When a robot head tips its chin up too far, something has to stop it before the neck's cranks go over. That is this part's job. Datum: the neck pivot, x across, y to the rear, z up.

- It is fixed to the rear face of the nodding bracket. That face lies at y = 15.15, runs from z = 10 to 20 and x = -20.5 to 20.5, is open below z = 15.5 between x = ±13, and has M4 threads at x = ±16.75, z = 15.
- The fixed neck has an acetal anvil with its top at z = -10.5, about 17 mm wide, between y = 11.7 and 18.3. Contact must come at 32° of chin-up with the head level. The bracket also tilts sideways, up to 20° either way, and the anvil does not: contact then comes sooner, and on one side.
- A screw head, 7.5 mm round, lies on the pivot's y axis and reaches y = 15.4. The part must clear it at every angle.
- Worst load: 17.5 N m from the neck's drives at that angle, 15 mm from the pivot, or about 1.2 kN.
- 50 a year.

The stop has to reach below the pivot's level, just where the screw head is in the way. So the plate stands astride it, with a notch 11 mm wide and two legs that end at z = -1.

With 3.04 mm of thickness, the legs' rear edge lies at y = 18.19. Turned by 32°, it comes down to 18.19 x sin 32° + 1 x cos 32° = 10.5 mm below the pivot, which is the anvil's top.

With the head level, each leg takes 600 N. About 320 N of that bends it over the 11 mm from its end to the bracket. With half the plate's width, 21.5 x 3.04² / 6 = 33 mm³, the stress is 106 MPa, which 6061-T6 bears. With the head tilted, one leg lands first and may take all of the 1.2 kN. That doubles the stress to about 210 MPa, still under the 240 MPa that 6061-T6 bears at least before it yields, but with little in hand.

A flat outline suits laser cutting, and the two 4.5 mm holes are drilled in a jig. Only about 3 mm of each leg meets the anvil, so a hard stop may mark the acetal.

The model, in CadQuery:

```python
"""Stop plate. It lies flat: y is the height over the neck pivot, z runs from its rear face to the face on the bracket."""

import cadquery as cq

BRACKET_TOP = 20
BRACKET_X = 20.5
BRACKET_LEDGE = 10
ARM_BOLT = (16.75, 15)
STOP_EDGE = -1
STOP_HALF = 14
DECK_T = 3.04


def both_halves(points):
    return points + [(-x, z) for x, z in reversed(points)]


def stop_plate():
    """A plate that stands astride the trunnion screw."""
    outline = both_halves([(STOP_HALF, STOP_EDGE), (BRACKET_X + 1, BRACKET_LEDGE), (BRACKET_X + 1, BRACKET_TOP)])
    return (
        cq.Workplane("XY")
        .polyline(outline).close()
        .extrude(DECK_T)
        .edges("|Z and (<X or >X)").fillet(3)
        .moveTo(-5.5, -10)
        .lineTo(-5.5, 1)
        .threePointArc((0, 6.5), (5.5, 1))
        .lineTo(5.5, -10)
        .close()
        .cutBlind(DECK_T)
    )


result = (
    stop_plate()
    .pushPoints([(side * ARM_BOLT[0], ARM_BOLT[1]) for side in (-1, 1)])
    .circle(4.5 / 2)
    .cutBlind(DECK_T)
)
```
